Design the long front wall of a robot station's control cabinet, 200 a year, for a dusty hall. Datum: the pedestal's axis and the deck's top, as (along, up) in mm. The wall runs from -240 to 600 and is 1,100 high; beyond 395 its top slopes down to 840 at the end. A door from 20 to 500 and 45 to 1,052, its upper corner cut from (340, 1,052) to (500, 849), closes on it with a 10 mm foam strip set 2 mm inside the door's edge. The wall carries a vent with a 124 mm square body and M4 screws on a 136 mm square at (-120, 405), an air unit on two M6 at (-200, 190) and (-130, 190), and an M14 bulkhead fitting at (-14, 190). The deck offers M6 threads at 110 and 530, and a fixed 10 mm screw head at -205 that no tool can reach later, all 23 mm inside the wall's outer face.

One sheet can be wall, door frame and foot together, so I laser-cut it from 1.9 mm DC01 and bend it once. The door opening is the door's outline moved in by 15 mm. The foam strip ends 12 mm inside the door's edge, which leaves 3 mm of metal beyond it all round.

The lower edge folds inward as a 32 mm foot with a 2 mm inside radius. It has 7 mm holes over the two deck threads, which can be reached through the open door. The third place cannot, so its hole is 10.6 mm and simply drops over the 10 mm screw head, locating that end as the cabinet is lowered.

The vent gets a 125 mm square window and four 4.5 mm holes, the air unit two 6.6 mm holes, and the bulkhead 14.3 mm. All are cut in the flat with the outline. The wall is welded to its neighbours and then powder-coated.

The part in build123d (millimetres):

```python
"""Door wall. x runs along it from the pedestal's axis, z up from the floor: the deck's top is z = 170."""

from collections import namedtuple
from types import SimpleNamespace as Sizes
from build123d import *

PITCH = {3: 0.5, 4: 0.7, 5: 0.8, 6: 1, 8: 1.25, 10: 1.5, 12: 1.75, 16: 2}
CLEARANCE = {3: 3.4, 4: 4.5, 5: 5.5, 6: 6.6, 8: 9, 10: 11, 12: 13.5}
CAP_HEAD = {3: (5.5, 2.5), 4: (7, 3), 5: (8.5, 4), 6: (10, 5), 8: (13, 6), 10: (16, 8), 12: (18, 10)}  # ISO 4762: head, key
DECK = Sizes(x0=-655, x1=605, w=1100, t=4.76, top=170)
CABINET = Sizes(x0=-240, x1=600, w=440, h=1100, slope_x=205, slope_z=260, t=1.9, r=2, lip=32, bolts=(110, 530), pins=-205)
DOOR = Sizes(x0=20, x1=500, z0=215, z1=1222, corner_x=340, lap=15, latch=(452, 690), ribs=(110, 400), rib=19.05, rib_wall=1.5, rib_l=840, rib_z=250)
DOOR_SEAL = Sizes(w=10, t=3, shut=2, edge=2)
VENT = Sizes(w=150, t=6, cut=125, screws=136, side=(-120, 575), end_z=330)
AIR = Sizes(x=-165, z=360, pitch=70, off=38, bowl=150, bowl_m=42, port=85, bulkhead_x=-14, bulkhead_m=14, splitter=(-500, -120))
X, Y, Z = Vector(1, 0, 0), Vector(0, 1, 0), Vector(0, 0, 1)


def frame(origin, z_dir, x_dir=None):
    return Plane(origin=origin, x_dir=x_dir, z_dir=z_dir).location


CABINET.top = DECK.top + CABINET.h
CABINET.bolt_y = CABINET.w / 2 - CABINET.lip + 9
CABINET.roof = [(CABINET.x0, CABINET.top), (CABINET.x1 - CABINET.slope_x, CABINET.top), (CABINET.x1, CABINET.top - CABINET.slope_z), (CABINET.x1, DECK.top)]
AT_FRONT = frame((0, -CABINET.w / 2, 0), -Y, X)
DOOR.proud = DOOR_SEAL.shut + CABINET.t
Drilling = namedtuple("Drilling", "at along d depth kind sink pitch", defaults=("plain", 0, 0))


def outline(points, plane=Plane.XZ):
    """A sketch through points; a third number is a chamfer at that corner or, if negative, a radius."""
    points = [p for p, before in zip(points, points[-1:] + points[:-1]) if p[:2] != before[:2]]
    with BuildSketch(plane) as sketch:
        with BuildLine():
            Polyline([p[:2] for p in points], close=True)
        make_face()
        for u, v, size in (p for p in points if len(p) == 3):
            corner = sketch.vertices().sort_by_distance((u, v, 0))[0]
            if size > 0:
                chamfer(corner, size)
            else:
                fillet(corner, -size)
    return sketch.sketch


def inset(points, t):
    """The open line that runs t to the right of the one through points."""
    p = [Vector(*q) for q in points]
    normals = [(b - a).normalized().cross(Z) for a, b in zip(p, p[1:])]
    moved = [q + (m + n) * (t / (1 + m.dot(n))) for q, m, n in zip(p, normals[:1] + normals, normals + normals[-1:])]
    return [(q.X, q.Y) for q in moved]


def folded(points, t, r, plane=Plane.XZ):
    """The section of a sheet whose outer face runs clockwise through points, bent with inside radius r."""
    def bent(line, radius):
        return [line[0], *((*p, -radius) for p in line[1:-1]), line[-1]]
    return outline(bent(points, r + t) + bent(inset(points, t), r)[::-1], plane)


def drill(holes):
    cutters = []
    for h in holes:
        r = h.d / 2
        mouth = [(h.sink / 2 + 0.5, -0.5), (r, h.sink / 2 - r)] if h.sink else [(r, -0.01)]
        floor = [(r, h.depth), (0, h.depth)]
        if h.kind == "blind tap":
            core, deep = r - PITCH[h.d] / 2, h.depth + 4 * PITCH[h.d]
            floor = [(r, h.depth), (core, h.depth), (core, deep - 0.6 * core), (0, deep)]
        section = Face(Wire.make_polygon([(u, 0, v) for u, v in [(0, mouth[0][1]), *mouth, *floor]]))
        cutters.append(frame(h.at, h.along) * Rot(0, 0, 45 if h.sink else 0) * Solid.revolve(section, 360, Axis.Z))
    add(cutters, mode=Mode.SUBTRACT)


def corners(w, h):
    return [(i * w / 2, k * h / 2) for i in (-1, 1) for k in (-1, 1)]


DECK.x = (DECK.x0 + DECK.x1) / 2
CABINET.feet = [(x, k * CABINET.bolt_y) for k in (-1, 1) for x in CABINET.bolts]
CABINET.pilots = [(CABINET.pins, k * CABINET.bolt_y) for k in (-1, 1)]
AIR.screws = [(AIR.splitter[0] + x, AIR.splitter[1]) for x in (-10, 10)]


def door_outline(within, place):
    """The door's edge, or a line within it; its corner is cut off along the cabinet's slope."""
    knee = DOOR.z1 - (DOOR.x1 - DOOR.corner_x) * CABINET.slope_z / CABINET.slope_x
    edge = [(DOOR.x0, DOOR.z0), (DOOR.x0, DOOR.z1), (DOOR.corner_x, DOOR.z1), (DOOR.x1, knee), (DOOR.x1, DOOR.z0)]
    return outline([(*p, -3) for p in inset(edge[-1:] + edge + edge[:1], within)[1:-1]], Plane(place))


def side_wall(side):
    """A long wall with its foot folded inward; side is -1 at the door and 1 opposite."""
    c, y = CABINET, side * CABINET.w / 2
    low = DECK.top + c.r + c.t + 10
    foot = [(y, low), (y, DECK.top), (y - side * c.lip, DECK.top)][::side]
    with BuildPart() as wall:
        extrude(outline([(c.x0, low), c.roof[0], *((*p, -c.r - c.t) for p in c.roof[1:3]), (c.x1, low)], Plane.XZ.offset(-y)), c.t, dir=Y * -side)
        extrude(folded(foot, c.t, c.r, Plane.YZ.offset(c.x0)), c.x1 - c.x0, dir=X)
        drill([Drilling(Vector(x, side * c.bolt_y, DECK.top), Z, d, c.t) for xs, d in ((c.bolts, 7), ([c.pins], CAP_HEAD[6][0] + 0.6)) for x in xs])
    return wall.part


def cut_outs(place, holes, windows=()):
    """Round holes (diameter, places) and windows (middle, width, height) on a wall."""
    with BuildSketch(Plane(place)) as sketch:
        for d, places in holes:
            with Locations(*places):
                Circle(d / 2)
        for at, w, h in windows:
            with Locations(at):
                RectangleRounded(w, h, 2)
    return sketch.sketch


def around(at, w, h):
    return [(at[0] + u, at[1] + v) for u, v in corners(w, h)]


AIR.mounts = [(AIR.x + k * AIR.pitch / 2, AIR.z) for k in (-1, 1)]

with BuildPart() as wall:
    add(side_wall(-1))
    extrude(door_outline(DOOR.lap, AT_FRONT), CABINET.t, dir=Y, mode=Mode.SUBTRACT)
    extrude(cut_outs(AT_FRONT, [(CLEARANCE[4], around(VENT.side, VENT.screws, VENT.screws)), (CLEARANCE[6], AIR.mounts),
                                (AIR.bulkhead_m + 0.3, [(AIR.bulkhead_x, AIR.z)])], [(VENT.side, VENT.cut, VENT.cut)]), -CABINET.t, mode=Mode.SUBTRACT)

result = wall.part
```
